The sloping control panel of a benchtop centrifuge needs a facing that covers the seat of a clear display pane and holds the pane from in front. Measured from the middle of the panel's lower crease, with y up the slope, the flat is about 130 mm wide and runs from y 1 to 45, with its lower corners curving in; two control shafts with nuts 10 mm across flats stand at (±37.5, 25) under 28 mm knobs, and the pane, 39 × 27 mm, is centred at (0, 27) over displays that fill 32.2 × 20.2 mm. Users wipe it with ethanol, and 10,000 are needed yearly.

Adhesive-backed polyester film, 0.3 mm thick, resists ethanol and needs no fasteners. A steel-rule die cuts the outline and all openings together.

The film is 121.5 mm wide and runs from y 3 to 43, so its edges stay on the flat, away from the panel's rounded borders where they would lift. The lower corners are drawn in to follow the panel.

The window is 33 × 21 mm. That shows both displays and leaves a 3 mm margin all round, on which the pane is glued. The two 16 mm holes clear the nuts' 11.5 mm corners, and the knobs hide them. At least 13 mm of film remains between the openings, so it doesn't stretch when it is laid on.

The part in FreeCAD (millimetres):

```python
"""Overlay."""

import math

import FreeCAD as App
import Part
from FreeCAD import Vector

KNOB_PITCH, KNOB_UP, DISPLAY_UP = 75, 25, 27  # up the slope from the crease
WINDOW = (33, 21)
KNOB_CLEAR = 16
OVERLAY_T, OVERLAY_W, OVERLAY_LOW, OVERLAY_HIGH = 0.3, 121.5, 3, 43


def upright(shape):
    """The edges that run through the thickness."""
    return [e for e in shape.Edges if abs(e.CenterOfMass.z - OVERLAY_T / 2) < 0.01]


KNOBS = [(s * KNOB_PITCH / 2, KNOB_UP) for s in (-1, 1)]

half, low, high = OVERLAY_W / 2, OVERLAY_LOW, OVERLAY_HIGH

# the lower sides curve in by 5.5, tangent to the straight sides above
bend = KNOB_UP + 6
drop = bend - low
radius = (5.5**2 + drop**2) / (2 * 5.5)
angle = math.asin(drop / radius) / 2
mid_x = half - radius * (1 - math.cos(angle))
mid_y = bend - radius * math.sin(angle)

outline = Part.Wire([
    Part.LineSegment(Vector(half, high, 0), Vector(-half, high, 0)).toShape(),
    Part.LineSegment(Vector(-half, high, 0), Vector(-half, bend, 0)).toShape(),
    Part.Arc(Vector(-half, bend, 0), Vector(-mid_x, mid_y, 0), Vector(5.5 - half, low, 0)).toShape(),
    Part.LineSegment(Vector(5.5 - half, low, 0), Vector(half - 5.5, low, 0)).toShape(),
    Part.Arc(Vector(half - 5.5, low, 0), Vector(mid_x, mid_y, 0), Vector(half, bend, 0)).toShape(),
    Part.LineSegment(Vector(half, bend, 0), Vector(half, high, 0)).toShape(),
])
overlay = Part.Face(outline).extrude(Vector(0, 0, OVERLAY_T))
overlay = overlay.makeFillet(3, [e for e in upright(overlay) if abs(e.CenterOfMass.y - high) < 0.01])
overlay = overlay.makeFillet(8.5, [e for e in upright(overlay) if abs(e.CenterOfMass.y - low) < 0.01])

window = Part.makeBox(*WINDOW, OVERLAY_T, Vector(-WINDOW[0] / 2, DISPLAY_UP - WINDOW[1] / 2, 0))
overlay = overlay.cut(window.makeFillet(0.5, upright(window)))
for x, y in KNOBS:
    overlay = overlay.cut(Part.makeCylinder(KNOB_CLEAR / 2, OVERLAY_T, Vector(x, y, 0)))

result = overlay
Part.show(result)
```
